At the top of a machine cutting torch, three hose nipples have to connect to three inner gas tubes. This part closes the torch there and joins them.

Take the torch's axis as centre and the upper end of its barrel as height zero. The barrel is 30 mm outside and 27 inside. The gas tubes are 5 mm across, on a 9.5 mm radius, 120° apart, and rise from below. The nipples have 10.4 mm necks that go 5 mm deep and point straight up. Their union nuts measure 16.5 mm across corners and must turn past one another.

It carries oxygen at 6 bar and acetylene at 0.5 bar. All joints are brazed. We build 3,000 torches a year.

The nuts set the spacing. On the tubes' 9.5 mm radius the nipples would stand 16.45 mm apart, and nuts of 16.5 mm would touch. On a 10 mm radius they stand 17.3 mm apart and clear.

A 10.5 mm socket at that radius reaches 15.25 mm from the axis. Hexagon bar of 31.75 mm gives only 15.9 mm to its flats but 18.3 to its corners, so the three sockets point at corners. That leaves 2 mm of wall toward the flats beside each corner. The wall is thinnest at the socket's mouth, where the hexagon's chamfer cuts the corner back to 15.7 mm from the axis: 0.4 mm at the rim, but 2 mm again 1 mm down, so 4 of the joint's 5 mm have the full wall. The hexagon also gives a spanner a hold.

The cap is brass C360, under 65% copper for acetylene, turned and then drilled from both sides. A 3.5 mm way joins each 5 mm deep nipple socket to its tube socket, 5.1 mm wide and 4 deep. The hexagon is 10 mm thick. Below it a 26.9 mm spigot, 3.5 mm long, centres the barrel and leaves a brazing gap of 0.1 mm on the diameter, 0.05 mm a side.

The part in OpenSCAD (millimetres):

```openscad
/*
Torch cap. The barrel's upper end, height zero in the brief, lies at z = 34.

TORCH_PORTS are angles in the torch, where the cap is turned by CAP_TURN.
*/

$fn = 96;
eps = 0.01;

SOCKET_D = 10.5;
SOCKET_DEPTH = 5;
BRAZE_GAP = 0.1;
TORCH_BORE = 27;
TORCH_TOP = 44;
TORCH_CAP_Z = 34;
TORCH_PORT_R = 10;
TORCH_PORTS = [270, 150, 30];  // cutting oxygen, preheat oxygen, fuel
GAS_TUBE_D = 5;
GAS_TUBE_R = 9.5;
GAS_HOLE_D = 3.5;
GAS_HOLE_DEPTH = 6;
TUBE_SOCKET_DEPTH = 4;
CAP_SPIGOT = 3.5;
CAP_AF = 31.75;
CAP_TURN = -30;

spigot = TORCH_BORE - BRAZE_GAP;
low = TORCH_CAP_Z - CAP_SPIGOT;

function across_corners(flats) = flats / cos(30);

// The stretch of a half section that chamfers a hexagon.
function hexagon_corners(flats, start, end) =
    let (corners = across_corners(flats),
         edge = round((corners - flats) * 0.35 * 10) / 10)
    [[flats - 0.4, start], [corners + 0.1, start + edge],
     [corners + 0.1, end - edge], [flats - 0.4, end]];

// Revolves a half section, given as [diameter, z] corners, about the z axis.
module turn(section) {
    rotate_extrude()
        polygon([for (p = section) [p[0] / 2, p[1]]]);
}

module from_hexagon_bar(flats) {
    intersection() {
        children();
        cylinder(d = across_corners(flats), h = 100, $fn = 6);
    }
}

module cap_holes() {
    // toward the hexagon's corners
    for (angle = TORCH_PORTS)
        rotate([0, 0, angle - CAP_TURN]) {
            translate([TORCH_PORT_R, 0, TORCH_TOP - SOCKET_DEPTH])
                cylinder(d = SOCKET_D, h = SOCKET_DEPTH + eps);
            translate([GAS_TUBE_R, 0, TORCH_TOP - SOCKET_DEPTH - GAS_HOLE_DEPTH])
                cylinder(d = GAS_HOLE_D, h = GAS_HOLE_DEPTH + eps);
            translate([GAS_TUBE_R, 0, low - eps])
                cylinder(d = GAS_TUBE_D + BRAZE_GAP, h = TUBE_SOCKET_DEPTH + eps);
        }
}

difference() {
    from_hexagon_bar(CAP_AF)
        turn(concat(
            [[0, low], [spigot - 0.6, low], [spigot, low + 0.3], [spigot, TORCH_CAP_Z]],
            hexagon_corners(CAP_AF, TORCH_CAP_Z, TORCH_TOP),
            [[0, TORCH_TOP]]
        ));
    cap_holes();
}
```
